- Carries one cooling fan inside a robot hand's motor housing. The housing's covers must come off without disturbing the fan or its lead.
- Two upright frames, each 6 mm thick, offer their edges in one plane. Their middles are 70 apart, with one M2.5 thread in each at the fan's height.
- Fan: 30 x 30 x 10, 8 g, four screw holes on a 24 square, 3.2 wide and 4.8 over the outer 3, where the heads of M2.5 cap screws lie sunk. Its axis lies 6 off the midpoint between the frames, opposite a vent in the cover.
- From the frames' edges to the cover's inside there are 13.5.
- The cover's corners slope inward: 3 out from the frames' edges, the room ends 41 from the midpoint.
- 80 a year; one shape should serve the left and right sides.

The load is 8 g, so room and threads decide. Fan and plate share 13.5 mm. A 3 mm plate leaves 0.5 mm to the cover and still gives six turns of M2.5 thread, so the fan needs no nuts behind it.

A flat strip does the job. I cut it by laser from 5052 sheet, then drill and tap it in a jig. It is 34 mm wide, 2 mm past the fan on each side, and 78 mm long, so it covers both frames' edges and ends 39 mm from the midpoint, short of the sloping corners.

The air opening is 27 mm across. That leaves 3.5 mm beside it and about 2 mm to the fan's threads. Two 2.9 mm holes, 70 mm apart, take the screws into the frames.

The opening sits 6 mm off the middle, as the vent does. The plate is symmetrical across its width, so turned over it fits the other side.

The part in FreeCAD (millimetres):

```python
"""Fan plate."""

import FreeCAD as App
import Part
from FreeCAD import Vector

CLEARANCE = {1.6: 1.8, 2: 2.4, 2.5: 2.9, 3: 3.4, 4: 4.5, 6: 6.6, 8: 8.5}
SIDE_VENT = (6, 51)
FAN = 30
FAN_HOLES = 24
FAN_PLATE_W = 34
FAN_PLATE_T = 3
GRID_T = 6
GRID_Y = 38


def plain(places, d, depth):
    return [Part.makeCylinder(d / 2, depth, at, Vector(0, 0, -1)) for at in places]


def passing(places, screw, depth):
    return plain(places, CLEARANCE[screw], depth + 0.5)


def tapped(places, screw, length):
    return plain(places, screw, length)


def drill(piece, holes):
    """Cuts the holes in the piece that is being built."""
    return piece.cut(holes)


def corners_of(xy, z):
    return [Vector(i * xy[0], j * xy[1], z) for j in (1, -1) for i in (1, -1)]


def fan_screw_places(z):
    return corners_of((FAN_HOLES / 2, FAN_HOLES / 2), z)


def fan_plate_screw_places(z):
    return [Vector(0, k * (GRID_Y - GRID_T / 2) - SIDE_VENT[0], z) for k in (1, -1)]


FAN_PLATE_HOLES = tapped(fan_screw_places(FAN_PLATE_T), 2.5, FAN_PLATE_T + 1) + passing(fan_plate_screw_places(FAN_PLATE_T), 2.5, FAN_PLATE_T)


def make_fan_plate():
    """Spans the two frames (GRID), so that the covers come off without a lead. The origin is on the fan's axis, in the face that lies on the frames;
    the midpoint between the frames is at y = -6, and Z points to the cover"""
    length = 2 * (GRID_Y + 1)
    plate = Part.makeBox(FAN_PLATE_W, length, FAN_PLATE_T, Vector(-FAN_PLATE_W / 2, -length / 2 - SIDE_VENT[0], 0))
    upright = [e for e in plate.Edges if e.BoundBox.ZLength > FAN_PLATE_T / 2]
    plate = plate.makeFillet(3, upright)
    plate = plate.cut(Part.makeCylinder(FAN / 2 - 1.5, FAN_PLATE_T + 2, Vector(0, 0, -1)))
    return drill(plate, FAN_PLATE_HOLES)


result = make_fan_plate()
Part.show(result)
```
